- Outer cover for both sides and the front edge of an instrument's lid; 1,500 a year.
- Datum, lid shut: deck surface at the block's centre; x right, y back, z up (mm).
- The housing's 45 degree front meets deck height at y -84. The cover continues that slope.
- A separate cap drops in from above: 152.5 wide at z 4, sides tapering 1 degree, front at y -71. Its four barbs, 14 long at y ±25, reach |x| 77.5 at z 13.8 and must catch. Notches in its sides at y ±61, 9.4 wide and open below, leave room for fixings up to z 16.7.
- Supports at z 14, with pilot holes for 2.9 screws: (±67.5, ±61).
- The liner below has tabs 13 wide at x ±60, top at z 4, reaching y -75.5.
- Hinge axis: y 76, z 15. The lid opens 95 degrees, until its back lies level on bumpers 5 high, and must clear the deck throughout.
- Exhaust slots begin at |x| 114.5; leave them open.
- Load: the cap, and a hand opening the lid with about 9 N.
- Wiped with 70% ethanol.

Two hollow cheeks joined by a low front lip make one moulding in flame-retardant PC-ABS, with 2.5 mm outer walls. It is 204 mm wide, 12.5 mm short of the exhaust slots on each side. The cheeks rise to z 44.5, and their fronts follow the housing's slope.

The opening for the cap is 153.4 mm wide at its lower edge and widens upwards by 1 degree a side, so the cap drops in freely. The cheeks' inner walls end at z 14. The barbs snap under that edge and hold by 0.8 mm.

Four lugs, 2.5 mm thick, reach inwards to the screws. The lip's rear wall ends 0.2 mm above the liner's tabs, so a hand pressing on the lip is carried there. Three cross ribs stiffen each cheek.

A square lower rear corner would lie 17.5 mm from the hinge's axis, which is only 15 mm above the deck, and would strike it. I bevel it so that it stays within 14.3 mm.

The model, in CadQuery:

```python
"""Lid surround."""

from math import hypot, radians, tan
import cadquery as cq

WIDTH = 260
DEPTH = 410
DECK_Z = 172
BLOCK_Y = 187
SLOPE_Z = 69  # where the housing's 45 degree panel meets its front; from the bench, as is DECK_Z; BLOCK_Y is from the housing's front
LID_Z, LID_WALL, LID_OPEN = 1.5, 2.5, 95
HINGE_Y = 76
HINGE_Z = 15
HINGE_BACK = 10
SURROUND_W, LIP_Y, CHEEK_Z, CHEEK_RIBS = 204, -81, 44.5, (5, 42, 55)
LID_SLOPE = SLOPE_Z + BLOCK_Y - DECK_Z  # the cheeks continue the panel's slope
CAP_W = 152.5
CAP_Y = -71
TAB_X = 60
TAB_W = 13
STEEL = 2
FOOT_Z = 12
FOOT_TOP = FOOT_Z + STEEL
LUGS = [(x, y) for x in (-67.5, 67.5) for y in (-61, 61)]


def lean(height, angle):
    return abs(height) * tan(radians(angle))


def rib(length, width, root, end, draft=0.5):
    """A drafted rib or pocket along z, length x width at its free end."""
    more = lean(end - root, draft)
    return (
        cq.Workplane("XY", origin=(0, 0, root))
        .rect(length + 2 * more, width + 2 * more)
        .workplane(offset=end - root)
        .rect(length, width)
        .loft(ruled=True)
    )


def hull(profile, width, rim, draft, r, inset=0):
    """A cover's rounded body from its side profile, or with inset the room inside it."""
    side = cq.Workplane("YZ").polyline(profile).close()
    if inset:
        side = side.offset2D(-inset, "intersection")
    half = width / 2 - inset
    front = (
        cq.Workplane("XZ")
        .polyline([
            (-half - lean(50, draft), rim - 50),
            (half + lean(50, draft), rim - 50),
            (half - lean(200, draft), rim + 200),
            (-half + lean(200, draft), rim + 200),
        ])
        .close()
        .extrude(2 * DEPTH, both=True)
    )
    below = cq.Workplane("XY", origin=(0, 0, rim)).rect(2 * DEPTH, 2 * DEPTH).extrude(-DEPTH)
    return (
        side.extrude(width, both=True)
        .intersect(front)
        .edges()
        .filter(lambda e: e.BoundingBox().zmax > rim)
        .fillet(r - inset)
        .cut(below)
    )


def lid_back(z):
    """The lid's back leans so that it lies level on the bumpers when open."""
    slant = tan(radians(LID_OPEN - 90))
    return HINGE_Y + HINGE_BACK * hypot(1, slant) - (z - HINGE_Z) * slant, z


def swing_room():
    return (
        cq.Workplane("YZ")
        .polyline([(HINGE_Y + 4.5, LID_Z), (HINGE_Y + 10.5, 9), (DEPTH, 9), (DEPTH, LID_Z)])
        .close()
        .extrude(WIDTH, both=True)
    )


def surround_hull(inset=0):
    side = [(-20 - LID_SLOPE, -20), lid_back(-20), lid_back(CHEEK_Z), (CHEEK_Z - LID_SLOPE, CHEEK_Z)]
    return hull(side, SURROUND_W, LID_Z, 2, 3.5, inset)


def surround_room():
    room = surround_hull(LID_WALL)
    room = room.cut(rib(CAP_W + 5, 240, CHEEK_Z, FOOT_TOP, 1))  # the walls beside the cap
    # the lip's rear wall
    room = room.cut(rib(CAP_W + 5, 5, CHEEK_Z, LID_Z + LID_WALL + 0.2, 1).translate((0, CAP_Y, 0)))
    room = room.cut(rib(2 * TAB_X - TAB_W - 2, 5.2, CHEEK_Z, LID_Z, 1).translate((0, CAP_Y, 0)))
    for s in (-1, 1):
        for y in CHEEK_RIBS:
            room = room.cut(rib(30, 1.1, CHEEK_Z, LID_Z + 1.5).translate((s * (CAP_W / 2 + 17), y, 0)))
    for s in (-1, 1):
        for k in (-1, 1):  # pockets for the liner's tabs
            x = s * TAB_X + k * (TAB_W / 2 + 1.2)
            room = room.cut(rib(1.5, 12, FOOT_Z, LID_Z).translate((x, CAP_Y - 7, 0)))
    return room.union(swing_room())


before_lip = cq.Workplane("XZ", origin=(0, LIP_Y, 0)).rect(2 * DEPTH, 2 * DEPTH).extrude(DEPTH)
lugs = (
    cq.Workplane("XY", origin=(0, 0, FOOT_TOP))
    .pushPoints([(x * 1.05, y) for x, y in LUGS])
    .rect(14.5, 9)
    .extrude(LID_WALL)
)
lug_holes = (
    cq.Workplane("XY", origin=(0, 0, FOOT_TOP))
    .pushPoints(LUGS)
    .circle(1.6)
    .extrude(LID_WALL)
)

surround = (
    surround_hull()
    .cut(before_lip)
    .cut(surround_room())
    .cut(rib(CAP_W + 0.5, 200, CHEEK_Z + 1, LID_Z, 1).translate((0, CAP_Y - 0.3 + 100, 0)))
    .union(lugs)
    .cut(lug_holes)
)

result = surround
```
